The upper deck of a humanoid's chest frame ties the two side plates together and carries neck, sensor and lifting points. Origin: the robot's midline at the waist axis, on the deck's underside; y runs backward.

- Side plates: inside faces at x ±138. Each sends three M4 screws inward at y −21, 15 and 51, 4 mm up.
- Neck post on top: two M4 from below at x ±16, y 50.
- Neck gussets on top, 8 thick: M4 from below at x ±17.5, y 1 and 14.
- Inertial sensor underneath, 40 × 36 round y −12, with M3 screws at x ±25. It needs a flat seat.
- Roll bar sockets on top: M6 from below at x ±110, y 105.
- Lifting eyes, M8, at x ±127, y 33: 300 N each with the robot hanging.
- A camera cable comes down at x 0, y 24.
- The covers leave 120 mm behind the origin.
- Two a year, indoors.

Nearly everything here is a flat seat with screws, so the part is one plate of 6061-T6, 8 mm thick. That thickness takes the side plates' M4 threads in its edges with 2 mm of metal above and below, and gives the M8 eyes a thread one diameter long.

It is milled lying flat on a spoil board, underside up, because the sunk screw heads are on that side.

In front the plate fills the 276 mm between the sides. Behind them it tapers and runs on to 116 mm, so that the roll bar's sockets stand on the same piece as the neck.

The inertial sensor covers the gussets' front screws. Their heads are therefore sunk 4.5 mm into the underside, clear of the sensor's seat, with 3.5 mm left to clamp.

A 16 × 22 mm opening passes the camera's cable between the gussets. Three larger windows take out weight, and leave the lines between neck, sides and sockets whole.

The part in CadQuery (millimetres):

```python
"""Torso top. Here z counts from the waist joint, so the plate's underside, the brief's zero, lies at z = 402."""

import cadquery as cq

SHOULDER_Y = 15
PLATE = 8
PITCH = {2.5: 0.45, 3: 0.5, 4: 0.7, 5: 0.8, 6: 1, 8: 1.25}
CLEARANCE = {2.5: 2.9, 2.9: 3.4, 3: 3.4, 4: 4.5, 5: 5.5, 6: 6.6, 8: 9}
CAP_HEAD = {2.5: 4.5, 2.9: 5.5, 3: 5.5, 4: 7, 5: 8.5, 6: 10, 8: 13}
MOUNT = 36
TOP_Z = 402
SHOULDER_OUT = 182
SIDE_X, SIDE_R = SHOULDER_OUT - MOUNT - PLATE, 50
BACK_Y = SHOULDER_Y + SIDE_R
NECK_Y = 46
GUSSET_X = 17.5
GUSSET_FRONT = -6
IMU_Y = -12
EYE_X = 127
EYE_Y = 33
ROLL_BAR = (110, 105)  # its left foot


def both_sides(half):
    """A symmetric outline from its half at x >= 0."""
    return [*half, *((-x, y) for x, y in reversed(half) if x)]


def bore(d, points, depth=PLATE):
    """Round holes up from the plate's underside."""
    return cq.Workplane("XY", origin=(0, 0, TOP_Z)).pushPoints(points).circle(d / 2).extrude(depth)


NECK_BOLTS = [(x, NECK_Y + PLATE / 2) for x in (-16, 16)]
GUSSET_FOOT_BOLTS = [(x, GUSSET_FRONT + y) for x in (-GUSSET_X, GUSSET_X) for y in (7, 20)]
BAR_SOCKET_BOLTS = [(side * ROLL_BAR[0], ROLL_BAR[1]) for side in (1, -1)]
IMU_BOLTS = [(x, IMU_Y) for x in (-25, 25)]
EYES = [(x, EYE_Y) for x in (-EYE_X, EYE_X)]

half = [(SIDE_X, SHOULDER_Y - SIDE_R), (SIDE_X, BACK_Y), (ROLL_BAR[0] + 12, ROLL_BAR[1] + 11)]
plate = (
    cq.Workplane("XY", origin=(0, 0, TOP_Z))
    .polyline(both_sides(half))
    .close()
    .extrude(PLATE)
    .edges("|Z")
    .fillet(3)
)

# each cutout is x, y, width, depth
for x, y, width, depth in [(0, 88, 176, 38), (0, 24, 16, 22), (62, 18, 44, 46), (-62, 18, 44, 46)]:
    plate = plate.cut(
        cq.Workplane("XY", origin=(x, y, TOP_Z)).rect(width, depth).extrude(PLATE).edges("|Z").fillet(6.5)
    )

# Clearance holes, with the gusset feet's counterbores in the underside
plate = (
    plate.cut(bore(CLEARANCE[4], NECK_BOLTS + GUSSET_FOOT_BOLTS))
    .cut(bore(CAP_HEAD[4] + 0.5, GUSSET_FOOT_BOLTS, PLATE - 3.5))
    .cut(bore(CLEARANCE[6], BAR_SOCKET_BOLTS))
)

# Tapped holes in the sides, five pitches deeper than their screws reach
side_depth = 12 - 3.5 + 5 * PITCH[4]
side_holes = (
    cq.Workplane("YZ", origin=(SIDE_X - side_depth, SHOULDER_Y, TOP_Z + PLATE / 2))
    .pushPoints([(y, 0) for y in (-36, 0, 36)])
    .circle(4 / 2)
    .extrude(side_depth)
)
plate = plate.cut(side_holes).cut(side_holes.mirror("YZ"))

plate = plate.cut(bore(3, IMU_BOLTS)).cut(bore(8, EYES))

result = plate
```
